Two small servo motors lie across a robot's forearm, and each drives the wrist by a toothed belt. This part carries a motor and lets the belt be tensioned.

Datum: the motor's axis, on the machined floor of the belt room.

- Motor: 40 mm square, pilot 30 mm, four M3 threads on a 46 mm circle at 45°. It hangs through a window 44 × 44 mm in the floor.
- Forearm: four M3 threads at ±27 mm along the arm and ±17 mm across.
- The belt's near edge runs 4.5 mm above the floor. One of the two belts slopes by 9° and crosses some screw heads, which are 1.65 mm high.
- The motor must shift by 1 mm either way along the arm.
- Belt pull from the motor's torque is up to about 50 N, besides the tension.
- 400 a year.

Height decides this part. The belt leaves 4.5 mm above the floor, and a screw head takes 1.65 mm of that. A 3 mm plate would put the heads at 4.65 mm, into the sloping belt. In 1.9 mm sheet they end at 3.55 mm and clear it by almost 1 mm.

The plate is therefore cut by laser from DC01 steel and zinc plated. It measures 64 × 44 mm, so it bridges the window and bears on 10 mm of floor at each end.

The motor's pilot sits in a 30.3 mm hole, and its screws in plain 3.4 mm holes. The four forearm screws pass through slots 3.4 mm wide and 5.4 mm long, which point along the arm. They give 1 mm of travel either way, and the clamped screws then hold the tension.

Plate and holes are symmetrical, so one part serves both sides of the forearm.

The part in CadQuery (millimetres):

```python
"""Motor plate."""

import cadquery as cq

CLEAR = {2.5: 2.9, 3: 3.4, 4: 4.5, 5: 5.5, 6: 6.6, 8: 9, 10: 11}
MOTOR_CIRCLE = 46
MOTOR_PILOT = 30
MOTOR_PLATE_T = 1.9
PLATE_SCREWS = [(x, z) for x in (-27, 27) for z in (-17, 17)]


def make_motor_plate():
    return (
        cq.Workplane("XY")
        .box(64, 44, MOTOR_PLATE_T, centered=(True, True, False))
        .edges("|Z")
        .fillet(3)
        # slots to tension the belt
        .faces(">Z")
        .workplane(origin=(0, 0, 0))
        .pushPoints(PLATE_SCREWS)
        .slot2D(5.4, CLEAR[3])
        .cutThruAll()
        .faces(">Z")
        .workplane(origin=(0, 0, 0))
        .hole(MOTOR_PILOT + 0.3)
        .faces(">Z")
        .workplane(origin=(0, 0, 0))
        .polarArray(MOTOR_CIRCLE / 2, 45, 360, 4)
        .hole(CLEAR[3])
    )


result = make_motor_plate()
```
